Over a truck's forward camera goes a small roof against knocks and dust. With x from the nose and z from the floor, the camera is a box of 64 x 51.6 x 68 that looks 45° down and forward, the middle of its window at (4, 804); its upper rear edge is at (29, 875). For aiming, it can be turned up to 8° higher about (36, 832). The roof starts at an upright aluminium panel at x 80, under a frame edge at z 880, and sits on two aluminium side cheeks with outer faces 56 apart. It must not enter the camera's view. It is painted and within reach of hands; 60 are made a year.

The camera's top slopes at 45°, so a roof with one 45° bend follows it closely. I cut it from 2 mm 5052 aluminium, which can be welded to panel and cheeks, and bend it once with an inside radius of 2.

The flat part starts at the panel with its top at z 879, just under the frame's edge, and runs forward to x 23. Its underside at 877 clears the camera's rear edge by about 2 mm. From there 52 mm slope down, between 5 and 6 mm off the camera's top while it looks down at 45°. Aiming needs that room. With the bend at x 27 the gap would be about 3 mm: aimed 6° higher the camera would touch the roof's lip, and at the full 8° it would stand 1 mm into it. With the bend at 23, 1.4 mm is left at full aim. The tops of the cheeks must follow the roof's underside, so I ask their designer to move the corner and slope there 4 mm forward too, with the corner at x 23.8 and z 877.

The slope ends some 14 mm behind the window's plane, and still 9 mm behind it at full aim, so the roof can't show in the picture. The width is 56, flush with the outsides of the cheeks, which leaves an edge that can be welded and dressed. Before welding it is tumbled, so that no cut edge is sharp to a hand.

The model, in build123d:

```python
"""Pod roof."""

import math
from build123d import *

POST_FRONT = 80
POST_DEEP = 60
POST_WIDE = 25
POST_WALL = 3
POST_X = POST_FRONT + POST_DEEP / 2
ARCH_TOP = 905
FACE_T = 3
PLUG_PLAY = 0.4
POD_HALF = 28
POD_T = 2
POD_KNEE = 23
POD_NOSE = 52
CAMERA_TILT = 45


def sin(degrees):
    return math.sin(math.radians(degrees))


def cos(degrees):
    return math.cos(math.radians(degrees))


def tan(degrees):
    return math.tan(math.radians(degrees))


def polygon(points):
    """A face through the points; a third number rounds that corner."""
    turn = sum(a[0] * b[1] - a[1] * b[0] for a, b in zip(points, points[1:] + points[:1]))
    with BuildSketch() as face:
        Polygon(*[p[:2] for p in (points if turn > 0 else points[::-1])], align=None)
        for p in points:
            if len(p) > 2:
                fillet(face.vertices().sort_by_distance((p[0], p[1], 0))[0], p[2])
    return face.sketch


def bent_section(line, thick, radius):
    """The section of a bent strip about its centre line; radius is the inside of each bend."""
    ways = [(Vector(b) - Vector(a)).normalized() for a, b in zip(line, line[1:])]
    sides = ([], [])
    for p, before, after in zip(line, ways[:1] + ways, ways + ways[-1:]):
        mitre = Vector(-before.Y - after.Y, before.X + after.X) * (thick / 2 / (1 + before.dot(after)))
        turn = before.cross(after).Z
        for side, sign in zip(sides, (1, -1)):
            bend = (radius + thick * (turn * sign < 0),) if abs(turn) > 1e-6 else ()
            side.append((p[0] + sign * mitre.X, p[1] + sign * mitre.Y, *bend))
    return polygon(sides[0] + sides[1][::-1])


PLUG = (POST_DEEP - 2 * POST_WALL - PLUG_PLAY, POST_WIDE - 2 * POST_WALL - PLUG_PLAY)
CROWN_INSIDE = PLUG[0] + 0.1
CROWN_FRONT = POST_X - CROWN_INSIDE / 2 - FACE_T
POD_TOP = ARCH_TOP - POST_WIDE - 1


def pod_line(inset):
    """The roof's line in x and z, that far under its top, from the fascia to the lip."""
    lip = (POD_KNEE - POD_NOSE * cos(CAMERA_TILT) + inset * sin(CAMERA_TILT), POD_TOP - POD_NOSE * sin(CAMERA_TILT) - inset * cos(CAMERA_TILT))
    return [(CROWN_FRONT, POD_TOP - inset), (POD_KNEE + inset * tan(CAMERA_TILT / 2), POD_TOP - inset), lip]


with BuildPart() as roof:
    with BuildSketch(Plane.XZ):
        add(bent_section(pod_line(POD_T / 2), POD_T, POD_T))
    extrude(amount=POD_HALF, both=True)

result = roof.part
```
